Design the bearing between a balancer rod's eye and the pin that joins it to a robot's lower arm. The steel eye is 50 mm wide with a 45 mm bore, centred between two iron lugs 54 mm apart. The pin is hardened and ground to 34.95 mm and has a 4 mm wide grease groove at mid-width. It carries up to 16.2 kN while the joint swings through about 190°, in a dusty welding cell. Make it for 400 robots a year, one in each.

The motion is slow, loaded and reversing, with grease fed from the pin. A plain phosphor bronze bush suits that and wears before the hardened pin does. It is turned in two set-ups.

At 52 mm long, less the end chamfers and the pin's groove, it bears on about 47 mm: 16,200 / (34.95 x 47) = 10 MPa, which is modest for bronze.

The length also locates the eye. The bush stands 1 mm proud of the eye on each side and leaves 1 mm to each lug, so bronze touches the iron first and not the steel eye.

The outside is 45.09 mm, a 0.09 mm press. The bore is turned to 35.09 mm because pressing closes it by up to that amount; about 0.05 mm of play is then left on the pin. Chamfers of 0.5 mm at the ends lead it into the eye.

The model, in FreeCAD:

```python
"""Eye bush."""

import FreeCAD as App
import Part
from FreeCAD import Vector

HEAVY_PRESS = 0.09
edge = 0.5

PIN_D = 35
outside = (45 + HEAVY_PRESS) / 2
inside = (PIN_D + HEAVY_PRESS) / 2

# Half section of (radius, place along the axis); outer corners and mouths get a lead-in chamfer.
profile = [
    (inside + edge, -26),
    (outside - edge, -26),
    (outside, -26 + edge),
    (outside, 26 - edge),
    (outside - edge, 26),
    (inside + edge, 26),
    (inside, 26 - edge),
    (inside, -26 + edge),
]

section = Part.Face(Part.makePolygon([Vector(r, h, 0) for r, h in profile + profile[:1]]))
piece = section.revolve(Vector(0, 0, 0), Vector(0, 1, 0), 360)

result = piece
Part.show(result)
```
